Users of a toy drone look at and press this half of its controller. Sizes in mm; origin midway between the sticks, on the joint with the back half; z toward the user.
1. Back half: corners (±44.5,33.5), (±44.5,24.8), (±79,16.4), (±79,-58), rounded.
2. Board top z -1; 2 mm screws rise through it at (±41,9), (±41.5,-43), (±68,-16), reaching z 4.5. Four lamps show through the face at y -42.9, x 20.9, 24.25, 27.6 and 30.95.
3. Display 69.2x50x2.4, centre (-2.9,2.2); picture 57.6x43.2, centre (0,2.2); window 72x47.5x1.2.
4. Sticks pivot at (±58.4,0), z 6, tilting 20° under domes of radius 14.3, whose rims lie at z 10.2.
5. Keys 7.8x7.6 at y -34.4, x 0, ±12.75, ±25.5; 9.8x6.2 at (±48.3,-24), (±60.9,-24), (±48.3,-34.4); 8 round at (±62.8,-37.4). Tops z 12.2, round ones 13.7.
6. Key strip, underside z 7.2, 1.2 thick, holes (±19,-49.5), (±55.5,-49.5), (±35.5,-30), (±73,-30).
7. Openings on the joint: USB (0,-58), card (53,-58), keys 21x8 (±58,21.5). The springs of these keys lie in forks of the back half, which this half shuts at (±39.7,23.6), z 2.5.
8. 200,000 a year.

The key tops put the face at z 11, so most keys stand 1.2 mm proud. The round ones are higher and get collars 1.5 mm high. Every face key has about 0.3 mm of room all round.

The stick domes rise well above that face. I lift the wall round each of them in a ring 4 mm high with a 25.8 mm hole. Its inner edge clears the dome by about 0.6 mm, and the sphere keeps that gap up to about 13° of tilt. Past that the dome's rim rises above the hole's lower edge, and at 20° a crescent about 1.5 mm wide stands open on that side. To keep it shut, the domes must reach down to z 8 instead of 10.2.

The screen sits in a raised frame. The window drops into a pocket from outside. The display goes into its own pocket from inside, set 2.9 mm to one side so that the picture fills the opening. Raised guards wrap the screen's upper corners against drops.

Six bosses reach down to the board and clamp it as the screws draw up. Eight shouldered pegs carry the key strip. It is one ABS moulding with walls mostly 1.6 mm thick. Solid guards would be 3.1 mm thick at the sides and 3.8 mm at the top, and would sink and slow the cooling. I core them from inside, which leaves walls of about 1.6 mm, and 1.3 mm at the thinnest, along the guards' inner foot. The screen's frame to the right of the display would be 3.6 mm thick: a groove behind it from x 33 to 38, up to z 10.3, leaves 2.7 mm under the frame's rim, as on its other sides. A slight sink may still show there.

CAD program (build123d, mm):

```python
"""Controller front. Here the joint with the back half is at z = 19, so heights are 19 more than in the brief."""

import math
from build123d import *

DRAFT = 0.6  # ribs, bosses and bores
SIDES = (1, -1)


def tan(degrees):
    return math.tan(math.radians(degrees))


def both(x, y):
    return [(x, y), (-x, y)]


def mitres(points):
    """For each corner of a closed outline, the step that moves both its sides inward by 1."""
    ring = [Vector(p[0], p[1]) for p in points]
    turn = math.copysign(1, sum(a.cross(b).Z for a, b in zip(ring, ring[1:] + ring[:1])))
    normals = [Vector(0, 0, turn).cross(b - a).normalized() for a, b in zip(ring, ring[1:] + ring[:1])]
    return [(m + n) / (1 + m.dot(n)) for m, n in zip(normals[-1:] + normals, normals)]


def prism(points, z0, z1, draft=DRAFT, inset=0.0, true_at=None):
    """A drafted prism that narrows from z0 to z1. The outline is true at z0, or at true_at."""
    true_at, way = z0 if true_at is None else true_at, math.copysign(1, z1 - z0)
    rings = [[Vector(*p, z) + m * (inset + tan(draft) * way * (z - true_at)) for p, m in zip(points, mitres(points))] for z in (z0, z1)]
    return Solid.make_loft([Wire.make_polygon(ring) for ring in rings], ruled=True)


def rectangle(x0, x1, y0, y1):
    return [(x0, y0), (x1, y0), (x1, y1), (x0, y1)]


def rib(x0, x1, y0, y1, root, tip, draft=DRAFT):
    """A drafted rib, or the steel of a slot, with its sizes at the tip."""
    return prism(rectangle(x0, x1, y0, y1), root, tip, draft, true_at=tip)


def post(at, d, root, tip, draft=DRAFT):
    """A drafted post, or the pin of a hole, with its diameter at the tip."""
    plane = Plane((at[0], at[1], root), x_dir=(1, 0, 0), z_dir=(0, 0, tip - root))
    if not draft:
        return Solid.make_cylinder(d / 2, abs(tip - root), plane)
    return Solid.make_cone(d / 2 + tan(draft) * abs(tip - root), d / 2, abs(tip - root), plane)


def turned(profile):
    """An outline of (r, z) revolved about z."""
    return Solid.revolve(Face(Wire.make_polygon([(r, 0, z) for r, z in profile])), 360, Axis.Z)


def pair(*shapes):
    """Features of the +x side, and their mirror images."""
    return [s for shape in shapes for s in (shape, shape.mirror(Plane.YZ))]


HAND_OUTLINE = [(44.5, 33.5, 6), (44.5, 24.8, 2), (79, 16.4, 9), (79, -58, 14)]  # corners of the +x half, with their radii
HAND_WALL = 1.6
HAND_RIB = 1.3
HAND_SEAM = 19
HAND_FACE = 30
HAND_CEILING = HAND_FACE - HAND_WALL
BUMPER_FROM, BUMPER_IN, BUMPER_OUT, BUMPER_H = (31, 18.5), (41.8, 30.8), (46, 35), 2.2
SCREEN_Y, BEZEL, BEZEL_TOP, WINDOW, VIEW = 2.2, (79.5, 54.5), 32, (72, 47.5, 1.2), (57.6, 43.2)
DISPLAY, DISPLAY_X, DISPLAY_TOP = (69.2, 50, 2.4), -2.9, 29.3  # 2.8 inch panel: its active area lies off centre, away from its tail
FRAME_GROOVE = (33, 38)  # thins the screen's frame beside the display
STICK_X = 58.4
RING_R = (17, 14.2)
RING_H = 4
STICK_HOLE_R = 12.9
RAIL_Y = -49.5
RISERS = (35.5, 73)
KEY_PLAY = 0.25
ROW_KEYS = [((12.75 * k, -34.4), 7.8, 7.6, 2.6, (12.75 * k, RAIL_Y)) for k in range(-2, 3)]
ROUND_KEY = ((62.8, -37.4), 8, 8, 4, (62.8, RAIL_Y))
SIDE_KEYS = [((48.3, -24), 9.8, 6.2, 2.8, (RISERS[0], -24)), ((60.9, -24), 9.8, 6.2, 2.8, (RISERS[1], -24)), ((48.3, -34.4), 9.8, 6.2, 2.8, (48.3, RAIL_Y)), ROUND_KEY]
KEYS = ROW_KEYS + [((side * x, y), w, h, r, (side * ex, ey)) for side in SIDES for (x, y), w, h, r, (ex, ey) in SIDE_KEYS]
COLLAR, PANEL_X, PANEL_Y = (14.5, 1.5), 38.5, -28.3
LAMP_HOLES = [(20.9 + 3.35 * k, -42.9) for k in range(4)]
SHOULDER_AT = (58, 21.5)
SHOULDER_HEADING = -13.7
SHOULDER = (21, 8)
HAND_BOARD = (144, 70, 1.2)
HAND_BOARD_Z = 16.8
HAND_BOARD_TOP = HAND_BOARD_Z + HAND_BOARD[2]
PEG_D = 2
STRIP_Z = 26.2
STRIP_T = 1.2
FORK, SPRING_W, SPRING_BACK = (-23, -17.5), 5, -HAND_WALL - 0.1 - STRIP_T  # a shoulder key's spring, along and across the edge
HAND_PILOT = (1.4, 9.5)
HAND_BOSS_D = 4.2
HAND_SCREWS = [at for place in ((41, 9), (41.5, -43), (68, -16)) for at in both(*place)]
STRIP_PEGS = [at for place in ((19, RAIL_Y), (55.5, RAIL_Y), (RISERS[0], -30), (RISERS[1], -30)) for at in both(*place)]
CARD_PORT, CARD_NOTCH = (53, -49.2), (12.4, 4.4)  # for a microSD card, 11 wide, whose grip ridge stands out of the case


def tablet(at, w, h, r, z0, z1, draft=1.0):
    """A drafted block with round corners, with its sizes at z0."""
    if 2 * r == w == h:
        return post(at, w - 2 * tan(draft) * abs(z1 - z0), z0, z1, draft)
    with BuildPart() as part:
        for z in (z0, z1):
            inset = tan(draft) * abs(z - z0)
            with BuildSketch(Plane((*at, z))):
                RectangleRounded(w - 2 * inset, h - 2 * inset, r - inset)
        loft(ruled=True)
    return part.part


def hand_form(end, inset=0.0, past=0.0):
    """One half of the controller's case, from the seam to its face or its back; with an inset, the room inside it."""
    way = math.copysign(1, end - HAND_SEAM)
    corners = HAND_OUTLINE + [(-x, y, r) for x, y, r in HAND_OUTLINE[::-1]]
    with BuildPart() as form:
        add(prism([c[:2] for c in corners], HAND_SEAM - way * past, end - way * inset, 2, inset, true_at=HAND_SEAM))
        for x, y, r in corners:
            upright = form.edges().filter_by(lambda e: e.bounding_box().size.Z > 5).sort_by_distance((x, y, (HAND_SEAM + end) / 2))[0]
            fillet(upright, r + inset if (abs(x), y, r) == HAND_OUTLINE[1] else r - inset)
        fillet(form.edges().group_by(Axis.Z)[-1 if way > 0 else 0], (2.6 if way > 0 else 4.2) - inset)
    return form.part


def bumpers(end):
    """The raised guards round the screen's upper corners."""
    with BuildPart() as part:
        add(tablet((0, 0), 2 * BUMPER_OUT[0], 2 * BUMPER_OUT[1], 7.5, HAND_SEAM, end))
        add(tablet((0, 0), 2 * BUMPER_IN[0], 2 * BUMPER_IN[1], 3.3, end, HAND_SEAM), mode=Mode.SUBTRACT)
        add(rib(BUMPER_FROM[0], 60, BUMPER_FROM[1], 60, HAND_SEAM, end, 1), mode=Mode.INTERSECT)
        fillet(part.edges().group_by(Axis.Z)[-1 if end > HAND_SEAM else 0], 1)
    return pair(part.part)


def bumper_rooms(end):
    """The guards' cores, open to the room inside the case. Above the ceiling each is a groove, whose inner side leans to run out into that room."""
    (x0, y0), (x1, y1), (x2, y2), crest = BUMPER_FROM, BUMPER_IN, BUMPER_OUT, end - HAND_WALL
    with BuildPart() as part:
        add(tablet((0, 0), 2 * (x2 - HAND_WALL), 2 * (y2 - HAND_WALL), 7.5 - HAND_WALL, HAND_SEAM - 1, crest))
        add(tablet((0, 0), 2 * (x1 + HAND_WALL), 2 * (y1 + HAND_WALL), 3.3 + HAND_WALL, crest, HAND_CEILING - 1.4, 20), mode=Mode.SUBTRACT)
        add(rib(x0 + HAND_WALL, 60, y0 + HAND_WALL, 60, HAND_SEAM - 1, crest, 1), mode=Mode.INTERSECT)
    return pair(part.part)


ON_SHOULDER = Pos(*SHOULDER_AT) * Rot(0, 0, SHOULDER_HEADING)


def hand_notches(way):
    """A half's share of the openings for the shoulder keys, the charging plug and the memory card."""
    half, edge = SHOULDER[0] / 2 + KEY_PLAY, HAND_OUTLINE[-1][1]
    return [*pair(ON_SHOULDER * rib(-half, half, -2.5, 1, HAND_SEAM - way, HAND_SEAM + way * (SHOULDER[1] / 2 + KEY_PLAY), 3)),
            rib(-5.6, 5.6, edge - 1, edge + 2.5, HAND_SEAM - way, HAND_SEAM + way * 3.8, 3),
            Pos(CARD_PORT[0], 0) * rib(-CARD_NOTCH[0] / 2, CARD_NOTCH[0] / 2, edge - 1, edge + 2.5, HAND_SEAM - way, HAND_SEAM + way * CARD_NOTCH[1] / 2, 3)]


def keys(grow, z0, z1, draft=1.0):
    """The face keys' forms from z0 to z1; the two round ones stand higher, in their collars."""
    return [tablet(at, w + 2 * grow, h + 2 * grow, r + grow, z0, z1 + COLLAR[1] * (w == h), draft) for at, w, h, r, _ in KEYS]


def under_face(inset=0.0):
    """The rooms under the sticks' rings, the display's pocket, and the groove behind the frame beside it."""
    (foot, crest), top = RING_R, HAND_FACE + RING_H
    ring = turned([(0, HAND_CEILING - 1), (foot - 0.4 + inset, HAND_CEILING - 1), (foot - 0.6 + inset, HAND_CEILING),
                   (crest - 1 + inset, top - HAND_WALL + inset), (0, top - HAND_WALL + inset)])
    w, h = DISPLAY[0] / 2 + 0.15 + inset, DISPLAY[1] / 2 + 0.15 + inset
    return [*pair(Pos(STICK_X, 0) * ring), rib(DISPLAY_X - w, DISPLAY_X + w, SCREEN_Y - h, SCREEN_Y + h, HAND_CEILING - 1, DISPLAY_TOP + inset, 2),
            rib(FRAME_GROOVE[0] - inset, FRAME_GROOVE[1] + inset, SCREEN_Y - h, SCREEN_Y + h, HAND_CEILING - 1, DISPLAY_TOP + inset, 2)]


top = HAND_FACE + RING_H
with BuildPart() as bezel:
    add(tablet((0, SCREEN_Y), *BEZEL, 5.5, HAND_FACE - 0.5, BEZEL_TOP, 25))
    fillet(bezel.edges().group_by(Axis.Z)[-1], 1)
with BuildPart() as front:
    add([hand_form(HAND_FACE), bezel.part, *bumpers(HAND_FACE + BUMPER_H)])
    add(pair(Pos(STICK_X, 0) * turned([(0, HAND_CEILING), (RING_R[0], HAND_CEILING), (RING_R[0] - 0.05, HAND_FACE), (RING_R[1], top), (0, top)]),
             post(ROUND_KEY[0], COLLAR[0] - 2 * COLLAR[1], HAND_FACE - 0.2, HAND_FACE + COLLAR[1], 45)))
    add([hand_form(HAND_FACE, HAND_WALL, 1), *bumper_rooms(HAND_FACE + BUMPER_H), *under_face(), *hand_notches(1),
         *keys(KEY_PLAY, HAND_CEILING - 0.5, HAND_FACE + 0.5)], mode=Mode.SUBTRACT)
    with BuildSketch(Plane.XY.offset(HAND_CEILING - 0.01)):
        with Locations(*both(STICK_X, 0)):
            Circle(STICK_HOLE_R)
        with Locations(*LAMP_HOLES):
            Circle(0.6)
        with Locations((0, SCREEN_Y)):
            Rectangle(*VIEW)
    extrude(amount=8, mode=Mode.SUBTRACT)
    with BuildSketch(Plane((0, SCREEN_Y, BEZEL_TOP - WINDOW[2]))):
        RectangleRounded(WINDOW[0] + 0.2, WINDOW[1] + 0.2, 2.6)
    extrude(amount=WINDOW[2] + 0.1, mode=Mode.SUBTRACT)
    with BuildSketch(Plane.XY.offset(HAND_FACE - 0.3)):  # the groove round the lower panel
        with Locations((0, PANEL_Y - 20)):
            RectangleRounded(2 * PANEL_X + 0.7, 40.7, 4.35)
            RectangleRounded(2 * PANEL_X - 0.7, 39.3, 3.65, mode=Mode.SUBTRACT)
    extrude(amount=0.31, mode=Mode.SUBTRACT)
    add([post(at, HAND_BOSS_D, HAND_CEILING + 0.3, HAND_BOARD_TOP) for at in HAND_SCREWS])
    add([post(at, HAND_PILOT[0], HAND_BOARD_TOP - 1, HAND_BOARD_TOP + HAND_PILOT[1]) for at in HAND_SCREWS], mode=Mode.SUBTRACT)
    add(pair(ON_SHOULDER * rib(FORK[1] - 1.6, FORK[1], SPRING_BACK - HAND_RIB, SPRING_BACK + STRIP_T + HAND_RIB, HAND_CEILING + 0.3,
                               HAND_SEAM + SPRING_W / 2)))  # shuts the back's forks, beside the display
    add([post(at, d, HAND_CEILING + 0.3, z, 0) for at in STRIP_PEGS for d, z in ((3.8, STRIP_Z + STRIP_T), (PEG_D, STRIP_Z - 0.3))])

result = front.part
```
